- Covers the warm-air outlet in the wooden top of a receiver, above its heat sinks.
- It drops into a recess 368.6 × 92.6 mm and 1 mm deep, with 4 mm corners. The opening below it is 354 × 78 mm.
- At least 100 cm² must stay open, with no gap wider than 4 mm.
- It may not stand above the wood.
- An earth tab, 10 × 6.3 mm, is welded underneath on the long centreline, 121 mm left of the middle.
- Hands and dusters pass over it. Nothing heavy is stood on it.
- Yearly need: 20,000.

The earth tab calls for weldable metal, so this is DC01 steel, pierced and blanked in a press and painted black. At 0.8 mm thick it lies 0.2 mm below the wood. The outline of 368 × 92 mm has 0.3 mm of play all round and rests on a 7 mm ledge.

Slots give more open area than round holes of the same width. I use two rows of 58, each slot 3 × 34 mm. One slot opens 1.0 cm², so the total is 116 cm², and all of them lie inside the opening below. The webs between slots are 3 mm, well over the sheet's thickness, which the punches need. Between the rows a 6 mm bar runs the full length; it stiffens the middle and gives the tab a place to be welded. The top edges are rounded 0.2 mm, so they don't catch skin or cloth.

The part in CadQuery (millimetres):

```python
"""Vent grille."""

import cadquery as cq

VENT = (368, 92)
GRILLE_T = 0.8
GRILLE_SLOT, GRILLE_PITCH, GRILLE_COUNT = (3, 34), (6, 40), (58, 2)
GRILLE_EDGE = 0.2  # the edges on top are brushed round
VENT_R = 4

result = (
    cq.Workplane("XY")
    .box(*VENT, GRILLE_T, centered=(True, True, False))
    .edges("|Z")
    .fillet(VENT_R)
    .faces(">Z")
    .workplane(origin=(0, 0, GRILLE_T))
    .rarray(*GRILLE_PITCH, *GRILLE_COUNT)
    .slot2D(GRILLE_SLOT[1], GRILLE_SLOT[0], 90)
    .cutThruAll()
    .faces(">Z")
    .edges()
    .fillet(GRILLE_EDGE)
)
```
